Two of these carry the hinge rod of a tank lid on a cleaning robot, one at each end, so 240 are wanted each year. The rod is 8 mm stainless bar, is free to turn, and has nothing of its own to keep it from sliding out. Its axis lies 23 mm above the tank's flat seat. Measured along the rod from the lid's side face, the rod ends at 22 mm, M5 inserts stand in the seat at 35 and 59 mm, and the tank's side wall begins at 81 mm. The inserts' pitch may vary by 0.5 %. Across the rod there are about 17 mm free in front and behind, but a 5 mm fillet at the foot of the tank's wall behind leaves only 13.7 mm of flat seat on that side. A user may wrench the open lid with 150 N at one end of the rod. It is seen from above and gets wet.

The block is a plain bearing with a foot, sintered in PA12 and painted, since 240 a year do not pay for a mould. It is 31 mm wide with a round top about the rod, which leaves 1.5 mm to the lid in front. It is 72 mm long and starts 1 mm from the lid. A square lower edge would run 1.8 mm into the fillet behind, and the foot would ride up by 0.3 mm. So both long lower edges have a 2 mm chamfer, and the flat foot ends 13.5 mm from the rod's axis, 0.2 mm short of the fillet; both, because the same block serves either end of the rod.

The 8.3 mm bore is blind and 21.3 mm deep. With a block at each end the rod is trapped with 0.3 mm of play a side, and needs no clips.

Both screws stand beyond the bore, so they do not weaken it. The heads sink into deep wells and bear on 8 mm of nylon. If 150 N lifts the bore at its mouth, the block tips about the far end of its flat foot, which the 4 mm rounding brings in to 68 mm, and the nearer screw takes at most 150 × 68 / 34 = 300 N. The screw holes are slots with 1.5 mm of play along the rod, for the scatter of the inserts.

The model, in CadQuery:

```python
"""Lid block. x runs along the rod from the block's own end, 1 mm from the lid's side face; z runs up from the seat."""

import cadquery as cq

INSERT_SLOT = 1.5
LID_AXIS = (279, 23)
LID_TAB = 150
LID_ROD_D = 8
LID_BLOCK_L, LID_BLOCK_R, LID_BLOCK_SCREWS = 72, 15.5, (34, 58)


def slot(spot, diameter, z0, z1):
    """A peg, drawn out along the x of its place by the play that an insert needs."""
    return (
        cq.Workplane("XY", origin=(*spot, z0))
        .slot2D(INSERT_SLOT + diameter, diameter)
        .extrude(z1 - z0)
    )


LID_ROD_L = 2 * LID_TAB + 44

bearing = (
    cq.Workplane("YZ")
    .moveTo(-LID_BLOCK_R, 0)
    .lineTo(LID_BLOCK_R, 0)
    .lineTo(LID_BLOCK_R, LID_AXIS[1])
    .threePointArc((0, LID_AXIS[1] + LID_BLOCK_R), (-LID_BLOCK_R, LID_AXIS[1]))
    .close()
    .extrude(LID_BLOCK_L)
    .faces(">X")
    .edges()
    .fillet(4)
)
for s in (-1, 1):  # 2 mm chamfers clear the fillet at the foot of the tank's wall
    bearing = bearing.cut(
        cq.Workplane("YZ", origin=(-1, 0, 0))
        .polyline([(s * (LID_BLOCK_R - 3), -1), (s * (LID_BLOCK_R + 1), 3), (s * (LID_BLOCK_R + 1), -1)])
        .close()
        .extrude(LID_BLOCK_L + 2)
    )
bearing = bearing.cut(
    cq.Workplane("YZ", origin=(0, 0, LID_AXIS[1]))
    .circle((LID_ROD_D + 0.3) / 2)
    .extrude(LID_ROD_L / 2 - LID_TAB - 0.7)
)
for x in LID_BLOCK_SCREWS:
    bearing = bearing.cut(slot((x, 0), 5.5, 0, 8)).cut(slot((x, 0), 9.5, 8, 50))

result = bearing
```
